Design the inner, sliding tube of a scooter handlebar. It carries the crossbar and travels 180 mm. Heights are from the outer tube's mouth, with the bar at its lowest.

- **Crossbar:** 22.2 mm round, axis at +70 mm, rigidly joined.
- **Guide sleeve:** 20.2 mm bore, from 0 to −64 mm.
- **Fixed tab behind:** 5.7 mm wide, from 0 to −19 mm, reaching in to 7.7 mm from the axis. It keeps the bar square and stops it going down.
- **Fixed M4 screw behind:** at −24.5 mm, tip 8 mm from the axis. It stops the bar going up, just after the button locks.
- **Lock button in front:** 8.5 mm shank, springs into a hole at −47 mm when the bar is fully up. It and its spring sit inside you and need a 13 mm bore.

Worst loads: 125 N m fore and aft at the mouth, fully raised; 490 N down on one side of the crossbar, up to 125 mm out. 200,000 a year, outdoors.

One groove down the back can serve both the tab and the screw. It is 6 mm wide, 2.6 mm deep and 207 mm long: 180 mm of travel, 0.5 mm of overrun, 24.5 mm down to the screw and 2 mm for its radius. Its closed ends are the two stops.

The section is extruded 6061, drawn to 20 mm with a 13.4 mm bore. The bore lies 0.6 mm toward the front, which leaves 1.3 mm of metal behind the groove instead of 0.7 mm.

The length follows from the neighbours: 70 + 47 + 180 mm, plus 25 mm below the button's axis, makes 322 mm to the crossbar's axis. Those 25 mm keep the whole sleeve filled when the bar is fully up. The top is coped to the crossbar and welded. With 490 N at the bar's very end the stem bears 100 MPa there, under the 115 MPa of weld-softened metal.

At the mouth, 125 N m / 521 mm³ = 240 MPa, which is the least yield of 6061-T6. There is no margin.

The part in OpenSCAD (millimetres):

```openscad
// Stem. z = 0 is its foot, 252 mm below the outer tube's mouth with the bar at its lowest; the front is -y.
//
// BAR_Z, BUTTON_Z and STEM_Z are heights above the outer tube's foot.

$fn = 96;

TUBE_L = 430;
LOCK_DROP = 47;
BAR_D = 22.225;
BAR_Z = 500;
STEM_D = 20;
STEM_BORE_R = 6.7;
BORE_OFF = 0.6;  // the bore lies toward the front, which leaves metal behind the groove
STROKE = 180;
OVERRUN = 0.5;
BUTTON_UP = 25;  // the button locks just before the groove ends
GROOVE_W = 6;
GROOVE_DEPTH = 2.6;
GROOVE_FILLET = 0.381;
SCREW_D = 4;
SCREW_DROP = 24.5;
BUTTON_Z = TUBE_L - LOCK_DROP - STROKE;
STEM_Z = BUTTON_Z - BUTTON_UP;
STEM_L = BAR_Z - STEM_Z;
GROOVE_Y = STEM_D / 2 - GROOVE_DEPTH;
GROOVE_TOP = TUBE_L - STEM_Z;
GROOVE_L = STROKE + OVERRUN + SCREW_DROP + SCREW_D / 2;
BUTTON_HOLE_D = 8.8;  // in sleeve and stem

// Extruded, and drawn to size.
module stem_section() {
    difference() {
        circle(d = STEM_D);
        translate([0, -BORE_OFF]) circle(r = STEM_BORE_R);
    }
}

// round cutter with a filleted tip, one end of the groove
module groove_end() {
    r = GROOVE_W / 2;
    f = GROOVE_FILLET;
    rotate([-90, 0, 0])
        rotate_extrude()
            polygon(concat(
                [[0, 0]],
                [for (a = [-90 : 7.5 : 0]) [r - f + f * cos(a), f + f * sin(a)]],
                [[r, STEM_D], [0, STEM_D]]
            ));
}

// its upper end stops on the fixed tab, its lower end on the fixed M4 screw
module groove() {
    hull()
        for (z = [GROOVE_TOP - GROOVE_L + GROOVE_W / 2, GROOVE_TOP - GROOVE_W / 2])
            translate([0, GROOVE_Y, z]) groove_end();
}

// cope for the crossbar
module cope() {
    translate([0, 0, STEM_L])
        rotate([0, 90, 0])
            cylinder(d = BAR_D, h = 2 * STEM_D, center = true);
}

module button_hole() {
    translate([0, 0, BUTTON_UP])
        rotate([90, 0, 0])
            cylinder(d = BUTTON_HOLE_D, h = STEM_D);
}

module stem() {
    difference() {
        linear_extrude(STEM_L) stem_section();
        cope();
        groove();
        button_hole();
    }
}

stem();
```
